In a breaker's trip mechanism one cross pin has two jobs: a small reset lever swings on it, and a latch stops against it. One per breaker, 1,200 a year.

Positions are from the midplane between the two side frames.

- Frames: 3 mm steel, inner faces at ±33.5, with reamed 8.0 mm holes.
- Lever: 4 thick, centred at 22 on one side, with a reamed 8.0 mm bore. It turns 14° and must not wander along the pin. Its hairpin spring, of 2.5 mm wire, sits astride it: the two legs bear on the pin, centred at 17.7 and 26.3.
- Latch: a steel blade that meets the pin anywhere within ±16.
- The lever and its spring together load the pin with about 260 N when the breaker is reset.
- Room is free to ±45.
- All pivots are greased. The pin must not fall out in service, and the fitter can't see which end is which.

Clips hold both the pin and the lever, so the work is a ground bar with grooves. It is 7.94 mm in diameter, 0.06 under the holes, and 77.6 mm long.

Each end has three grooves for standard 6 mm clips. The outer one sits just outside the frame. The inner two straddle the lever's place with 0.2 mm of play. Only one pair is used, but having it at both ends lets the pin go in either way round. The middle stays smooth to ±19 for the latch and the spring's inner leg. Each leg clears the clip beside it by 0.2 mm.

The lever, with the spring astride it, sits 13 mm from the nearer frame's middle. The bending moment is 260 × 13 × 57 / 70 = 2,750 N·mm, or 130 MPa at a 6 mm groove. Bright 42CrMo4 carries that without hardening. Nickel plating protects it.

The model, in build123d:

```python
"""Lever pin."""

from functools import cache
from build123d import *

CARRIER_HALF = 21.2
CARRIER_T = 3
PIN_D = 8
RUN = 0.06
PIN_END = 2.2
PIN_CHAMFER = 0.4
CLIP_D = 6
CLIP_GROOVE = 0.75
LOWER_T = 3
FRAME_T = 3
LOWER_X = 24.5
ARM_HALF = 33
FRAME_X = 33.5
LEVER_T = 4
SOLENOID = (22, -97)


def patch(xs, ys, r=0):
    """A rectangle between two pairs of limits."""
    with BuildSketch() as sketch:
        with Locations((sum(xs) / 2, sum(ys) / 2)):
            Rectangle(abs(xs[1] - xs[0]), abs(ys[1] - ys[0]))
        if r:
            fillet(sketch.vertices(), r)
    return sketch.sketch


def about(size, middle=0):
    return middle - size / 2, middle + size / 2


def clip_grooves(grip, middle=0):
    """A groove for a DIN 6799 clip each side of a grip."""
    for s in (-1, 1):
        revolve(Plane.XZ * patch((CLIP_D / 2, PIN_D), about(CLIP_GROOVE, middle + s * (grip + CLIP_GROOVE) / 2)), Axis.Z, mode=Mode.SUBTRACT)


def grooved_pin(grip):
    """A ground pin that two clips hold."""
    with BuildPart() as pin:
        Cylinder((PIN_D - RUN) / 2, grip + 2 * PIN_END)
        chamfer(pin.edges().filter_by(GeomType.CIRCLE), PIN_CHAMFER)
        clip_grooves(grip)
    return pin.part


FINGER_GRIP, DRIVE_GRIP, SPRING_GRIP, FRAME_GRIP, LEVER_GRIP = (2 * x + 0.2 for x in (CARRIER_HALF + CARRIER_T, LOWER_X + LOWER_T, ARM_HALF, FRAME_X + FRAME_T, LEVER_T / 2))


@cache
def make_lever_pin():
    """Stops the latch and carries the reset lever; it fits either way round."""
    with BuildPart() as pin:
        add(grooved_pin(FRAME_GRIP))
        for s in (-1, 1):
            clip_grooves(LEVER_GRIP, s * SOLENOID[0])
    return pin.part


result = make_lever_pin()
```
